This part carries a pump motor in a pool robot, closes the watertight pod round it and lets the shaft out. Datum: motor's face on the shaft axis, outward positive, mm.
- Motor: boss 13 across, 4.5 high; two M3 threads on a 25 circle, at 45°; shaft 3.175. Stall torque 0.16 N m.
- Pod: flat land at 0, from 18.4 to 22.3 radius; screw bosses for 2.9 at (±22, ±15).
- Seals to be housed: lip seal 10 × 4 on the shaft, O-ring 39 × 1.5 on the land, O-ring 3 × 1 under each motor screw's head.
- Propeller: starts at 12.
- A guard stands on the outer face and must be centred by the feet of its bars, which leave 39.8 across there; it shares two of the four pod screws. The pod stays sealed while the guard is off.
- 2 m of chlorinated water. 100,000 a year.

One moulding has to locate the motor, the seal and the guard on the same axis, so a single core forms all the inner seats, in PC-ABS.

The plate is 2.8 mm thick. At 2 m the water pushes it onto its land with 0.02 × π × 20² = 25 N, which helps the seal. The face groove is 1.17 mm deep and squeezes its ring by 22%; its inner wall is 0.2 mm over the ring's bore, so the stretched ring stays in place during assembly.

The motor's boss enters a close seat. Beyond it the lip seal is pressed into a pocket 0.2 to 0.3 mm under its size, and a neck covers it, ending 1 mm short of the propeller. Recesses 5.4 mm wide hold the screws' O-rings.

Two of the four ears hold the cap alone. A low ring outside centres the guard.

CAD program (CadQuery, mm):

```python
"""End cap."""

import math
import cadquery as cq

PASS = {2.9: 3.4, 3.5: 4}  # clearance holes for thread-forming screws
CAP_RING = (39, 1.5)
SCREW_RING = (3, 1)
GLAND = 0.78  # depth of each groove, in cords
CAP_R = 22.7
CAP_T = 2.8
CAP_EAR = (22, 15)
SEAL_D, SEAL_L, SEAL_AT = 10, 4, 5
SHROUD_R = 18
MOTOR_BOSS = 13
MOTOR_BOSS_H = 4.5
MOTOR_SCREW = 12.5
MOTOR_TURN = 45


def tan(degrees):
    return math.tan(math.radians(degrees))


def four(x, y):
    return [(x, -y), (-x, -y), (-x, y), (x, y)]


def post(radius, root, tip, draft=1.0):
    """A round boss or core pin along z, with that radius at its root, drafted toward its tip."""
    length = abs(tip - root)
    return cq.Solid.makeCone(radius, radius - length * tan(draft), length, cq.Vector(0, 0, root), cq.Vector(0, 0, tip - root))


def slab(width, length, root, tip, draft=1.0):
    """A rib, pad or pocket along z, with those sizes at its root, drafted toward its tip."""
    less = abs(tip - root) * tan(draft)
    return (
        cq.Workplane("XY", origin=(0, 0, root))
        .rect(width, length)
        .workplane(offset=tip - root)
        .rect(width - 2 * less, length - 2 * less)
        .loft(ruled=True)
    )


def turned(profile):
    """A body of revolution about z through points (radius, z)."""
    return cq.Workplane("XZ").polyline(profile).close().revolve(360, (0, 0), (0, 1))


def passage(screw, mouth, end):
    """The clearance hole for a thread-forming screw."""
    return post(PASS[screw] / 2 + 0.04, mouth, end)


def eared(radius, root, tip, ears):
    """A disc with those of the pump's screw ears."""
    places = cq.Workplane("XY").pushPoints(ears)
    disc = cq.Workplane(obj=post(radius, root, tip)).union(places.eachpoint(post(3.9, root, tip)))
    web = slab(7, 7.4, root, tip).translate((CAP_R, 0, 0))
    for x, y in ears:
        disc = disc.union(web.rotate((0, 0, 0), (0, 0, 1), math.degrees(math.atan2(y, x))))
    return disc.cut(places.eachpoint(passage(2.9, tip, root)))


groove, seat = CAP_RING[0] / 2 + 0.1, SEAL_AT + SEAL_L  # the ring is stretched on, and stays in its groove

boss = turned([
    (0, CAP_T - 1),
    (8.8, CAP_T - 1),
    (8.6, MOTOR_BOSS_H + 2),
    (7.4, MOTOR_BOSS_H + 3),
    (7.2, seat + 2),
    (0, seat + 2),
]).faces(">Z").edges().fillet(1)

# centres the guard
shroud = turned([
    (SHROUD_R, CAP_T - 1),
    (SHROUD_R + 1.8, CAP_T - 1),
    (SHROUD_R + 1.55, CAP_T + 1.2),
    (SHROUD_R + 0.2, CAP_T + 1.2),
])

seal_pocket = turned([
    (0, 0),
    (MOTOR_BOSS / 2 + 0.45, 0),
    (MOTOR_BOSS / 2 + 0.12, 0.4),
    (MOTOR_BOSS / 2 + 0.07, MOTOR_BOSS_H + 0.2),
    (SEAL_D / 2 + 0.3, MOTOR_BOSS_H + 0.2),
    (SEAL_D / 2 - 0.11, SEAL_AT + 0.3),
    (SEAL_D / 2 - 0.15, seat),
    (2.1, seat),
    (2.1, seat + 2),
    (0, seat + 2),
])

ring_groove = cq.Workplane("XY").circle(groove + 2).circle(groove).extrude(GLAND * CAP_RING[1])

motor_screws = (
    cq.Workplane("XY")
    .polarArray(MOTOR_SCREW, MOTOR_TURN, 360, 2)
    .eachpoint(post(1.65, CAP_T, 0))
)
screw_ring_seats = (
    cq.Workplane("XY", origin=(0, 0, CAP_T))
    .polarArray(MOTOR_SCREW, MOTOR_TURN, 360, 2)
    .circle(5.4 / 2)
    .extrude(-GLAND * SCREW_RING[1])
)

result = (
    eared(CAP_R, 0, CAP_T, four(*CAP_EAR))
    .union(boss)
    .union(shroud)
    .cut(seal_pocket)
    .cut(ring_groove)
    .cut(motor_screws)
    .cut(screw_ring_seats)
)
```
